A belt pulley drives the reducer of a robot's wrist. This part closes the reducer's input side and carries the pulley's shaft. Measure outward from the reducer's flange face, on its axis.

The reducer has a Ø90 flange, a Ø54 spigot 3.5 high and twelve M3 screws on Ø84. These also pass through your part, with their heads outside. Grease must stay in.

The shaft runs at up to 6000 rpm in two sealed 8 × 16 × 5 bearings, at 4 to 9 and 10 to 15, with a 1 mm spacer between the inner rings. The pulley is cupped over the outer one: its hollow is Ø23 and reaches from 10 to 16. The belt's middle lies at 14 and pulls with 43 N at peak; its near edge is at 11. 200 a year.

The pulley reaches back over the outer bearing, so the belt's pull lies only 1.5 mm outside that bearing's middle. That leaves little room: the boss is Ø22, with 0.5 mm to the pulley all round, and 3 mm of wall outside the bearings.

The bearing seats are Ø16.02, so the outer rings slide and cannot be forced apart as the parts warm. A rib between them is 0.9 mm thick, 0.1 less than the spacer, and does not clamp them.

The flange is 4 mm thick under the screw heads, which end at 7, 4 mm short of the belt. A recess 4 deep takes the reducer's spigot and centres the cap on it. A step round the recess holds an O-ring of 1.5 mm cord.

Seats and recess share one axis, so it is turned from 6061-T6 bar and then drilled.

The part in FreeCAD (millimetres):

```python
"""J5 input cap. The reducer's flange face is z = 0, and outward is -z."""

import math

import FreeCAD as App
import Part
from FreeCAD import Vector

LEAD_IN = 0.5
BEVEL = -LEAD_IN  # a negative corner size is a chamfer
SLIDING = 0.02
CLEAR = {3: 3.4, 4: 4.5, 5: 5.5, 6: 6.6, 8: 9, 10: 11}
J5_UNIT = {"od": 90, "pcd": 84, "n": 12, "m": 3, "pilot": 54, "spigot": 3.5}  # flat type
PULLEY_BEARING = (8, 16, 5)
CAP_FLANGE = 4
CAP_BOSS = 22
CAP_LENGTH = 15
INPUT_SPACER, INPUT_FLOAT = (8.1, 10, 1), 0.1  # between the inner rings; the cap's rib is that much thinner


def polar(radius, angle):
    return radius * math.cos(math.radians(angle)), radius * math.sin(math.radians(angle))


def circle_of(pcd, count, start=0):
    return [polar(pcd / 2, start + 360 * k / count) for k in range(count)]


def outline(points):
    """A polygon of (radius, height); a negative third number chamfers that corner."""
    corners = [Vector(p[0], 0, p[1]) for p in points]
    path = []
    for k, (p, corner) in enumerate(zip(points, corners)):
        if len(p) == 3:
            for neighbour in (corners[k - 1], corners[(k + 1) % len(corners)]):
                side = neighbour - corner
                path.append(corner + side * (-p[2] / side.Length))
        else:
            path.append(corner)
    return Part.Face(Part.makePolygon(path + path[:1]))


def turn(profile):
    """Revolves a profile of (radius, height) about the z axis."""
    return outline(profile).revolve(Vector(0, 0, 0), Vector(0, 0, 1), 360)


def ring_step(pilot, cord):
    """Radius and depth of the step that holds an O-ring round a unit's input pilot."""
    return pilot / 2 + 1.4 * cord, 0.75 * cord


J5_RING, CAP_RECESS = 1.5, J5_UNIT["spigot"] + 0.5
INPUT_SPACER_LOW = -CAP_LENGTH + PULLEY_BEARING[2]
PULLEY_SEATS = (INPUT_SPACER_LOW + INPUT_SPACER[2] - INPUT_FLOAT / 2, INPUT_SPACER_LOW + INPUT_FLOAT / 2)  # the rib between the two outer rings, which slide in their seats
CAP_SEAT, J5_STEP = (PULLEY_BEARING[1] + SLIDING) / 2, ring_step(J5_UNIT["pilot"], J5_RING)
INPUT_CAP = [
    (CAP_SEAT, -CAP_LENGTH, -0.3),
    (CAP_BOSS / 2, -CAP_LENGTH, BEVEL),
    (CAP_BOSS / 2, -CAP_RECESS - 3),
    (J5_UNIT["pilot"] / 2 + 4, -CAP_RECESS - 3),
    (J5_UNIT["pilot"] / 2 + 7, -CAP_FLANGE),
    (J5_UNIT["od"] / 2, -CAP_FLANGE, BEVEL),
    (J5_UNIT["od"] / 2, 0, BEVEL),
    (J5_STEP[0], 0),
    (J5_STEP[0], -J5_STEP[1]),
    (J5_UNIT["pilot"] / 2, -J5_STEP[1], -0.3),
    (J5_UNIT["pilot"] / 2, -CAP_RECESS),
    (CAP_SEAT, -CAP_RECESS, -0.3),
    (CAP_SEAT, PULLEY_SEATS[0]),
    (PULLEY_BEARING[1] / 2 - 1, PULLEY_SEATS[0]),
    (PULLEY_BEARING[1] / 2 - 1, PULLEY_SEATS[1]),
    (CAP_SEAT, PULLEY_SEATS[1]),
]

piece = turn(INPUT_CAP)
screws = [
    Part.makeCylinder(CLEAR[J5_UNIT["m"]] / 2, CAP_FLANGE + 2, Vector(x, y, -CAP_FLANGE - 1))
    for x, y in circle_of(J5_UNIT["pcd"], J5_UNIT["n"], 15)
]

result = piece.cut(screws)
Part.show(result)
```
